- The swinging encoder of an axle scanner turns on this pin, 16 degrees in all.
- Datum: inner face of the front lug. The fork is 26.4 mm wide inside, and each lug is 6 mm thick.
- Front lug: a countersunk hole for an M2 x 12 screw, nothing larger.
- Rear lug: a 4 mm hole right through, from which the pin goes in.
- The encoder's housing has a 4 mm bore 23.5 mm long. Its thin cover and gasket have holes of 4.5 mm.
- Load: about 10 N across the pin, from a spring and the wheel.
- It must come out for service, with hand tools, from a wet and dirty place.
- Yearly need: 25.

Since only the rear lug has a full-size hole, the pin slides in from there, stops against the front lug and is drawn tight by the M2 screw. The screw's countersunk head centres that end.

Stainless 303 bar is turned at the ends and ground to 3.95 mm, so the housing swings freely on it and water doesn't seize it. The length is 26.4 + 6 = 32.4 mm, which ends flush with the rear lug's outer face. Both ends have a 0.3 mm chamfer to find the holes.

The screw has 6 mm left after the lug, and the thread is 7 mm deep, so it tightens before it bottoms.

A round pin in a free hole would turn with its screw. A slot 1 mm wide and 1 mm deep across the rear end lets a screwdriver hold it.

CAD program (build123d, mm):

```python
"""Hinge pin."""

from build123d import *

RUN = 0.05  # a running shaft is this much under its hole
LEAD_IN = 0.3
PITCH = {2: 0.4, 3: 0.5, 4: 0.7, 5: 0.8}
FINE_SCREW = 2
HINGE_D = 4
HINGE_LUG_T = 6
HINGE_PLAY = 0.2
HOUSING_FRONT, HOUSING_BACK = -17, 6.5
COVER_T = 1.5
GASKET_SET = 1
FORK_FRONT, FORK_BACK = HOUSING_FRONT - HINGE_PLAY, HOUSING_BACK + GASKET_SET + COVER_T + HINGE_PLAY
HINGE_PIN_L, HINGE_THREAD = FORK_BACK + HINGE_LUG_T - FORK_FRONT, 7
HINGE_SLOT = 1  # a screwdriver holds the pin while its screw is turned
UP = (Align.CENTER, Align.CENTER, Align.MIN)
DOWN = (Align.CENTER, Align.CENTER, Align.MAX)


def bore(d, depth):
    Cylinder(d / 2, depth, align=DOWN, mode=Mode.SUBTRACT)


def drill_depth(size, depth, pitch=None):
    return depth + 3 * (pitch or PITCH[size])


def tapped(size, depth, pitch=None):
    """A blind metric thread, and the core hole under it."""
    bore(size, depth)
    bore(size - (pitch or PITCH[size]), drill_depth(size, depth, pitch))


with BuildPart() as pin:
    Cylinder((HINGE_D - RUN) / 2, HINGE_PIN_L, align=DOWN)
    chamfer(pin.edges().filter_by(GeomType.CIRCLE), LEAD_IN)
    tapped(FINE_SCREW, HINGE_THREAD)
    with Locations((0, 0, -HINGE_PIN_L)):
        Box(HINGE_SLOT, HINGE_D, HINGE_SLOT, align=UP, mode=Mode.SUBTRACT)

result = pin.part
```
